Behind each sprocket of a tracked robot, the hull's 3 mm side wall needs backing where the drive's bearing housing is screwed on from outside. Taking the shaft's axis as datum, the part clears the housing's 72.5 mm spigot, receives its four M8 screws at 45° on a 90 mm circle, and holds a 24 mm steel anchor pin 115 mm straight above; the floor lies 52 mm below, the rear wall 67 mm behind and a rail 181 mm above. The sprocket pulls with up to 3.5 kN at 90 mm outside the wall, the gear motor's torque arm pushes the pin fore and aft with 2.0 kN at 26 mm inside it, and 240 parts are needed a year.

The sprocket's pull tips the housing with 3.5 kN x 90 mm = 315 N m. Over screw rows 63.6 mm apart that is about 2.5 kN a screw on top of its preload, too much to trust to threads in a 3 mm wall. An 8 mm plate of S235 gives each M8 thread one diameter of depth.

The same plate reaches up to the anchor pin, so the torque arm's push and the housing's reaction meet in one piece and don't cross the thin wall. It is 112 wide around the housing, stands on the floor, and tapers to 50 at the top, which leaves 12.8 mm of metal above the 24.4 mm pin hole.

The outline, the 73 mm bore and the pin hole are laser-cut. The threads are drilled and tapped in a jig, because they must match the housing.

CAD program (build123d, mm):

```python
"""Drive doubler. Stiffens the wall and has the bearing housing's threads; its top takes the torque arm's anchor."""

import math
from build123d import *

HULL_BOTTOM = 80
SHEET = 3
PLATE = 8  # ribs, rails and drive doublers
FLOOR_Z = HULL_BOTTOM + SHEET
DRIVE_Z = 135
HOUSING_PCD = 90
SPIGOT_HOLE = 73
HOUSING_THREAD = 8
HOUSING_BOLTS = [(HOUSING_PCD / 2 * math.cos(math.radians(a)), HOUSING_PCD / 2 * math.sin(math.radians(a))) for a in (45, 135, 225, 315)]
DOUBLER = (112, 2 * (DRIVE_Z - FLOOR_Z), 10)  # length, height up to where the taper starts, and corner radius
ARM_L = 115
ARM_EYE_R = 25
ANCHOR_HOLE = 24.4

x, y, top = DOUBLER[0] / 2, DOUBLER[1] / 2, ARM_L + ARM_EYE_R
with BuildPart() as doubler:
    with BuildSketch() as flat:
        Polygon((-x, -y), (x, -y), (x, y), (ARM_EYE_R, top), (-ARM_EYE_R, top), (-x, y), align=None)
        fillet(flat.vertices(), DOUBLER[2])
        for places, d in (([(0, 0)], SPIGOT_HOLE), (HOUSING_BOLTS, HOUSING_THREAD), ([(0, ARM_L)], ANCHOR_HOLE)):
            with Locations(*places):
                Circle(d / 2, mode=Mode.SUBTRACT)
    extrude(amount=PLATE)

result = doubler.part
```
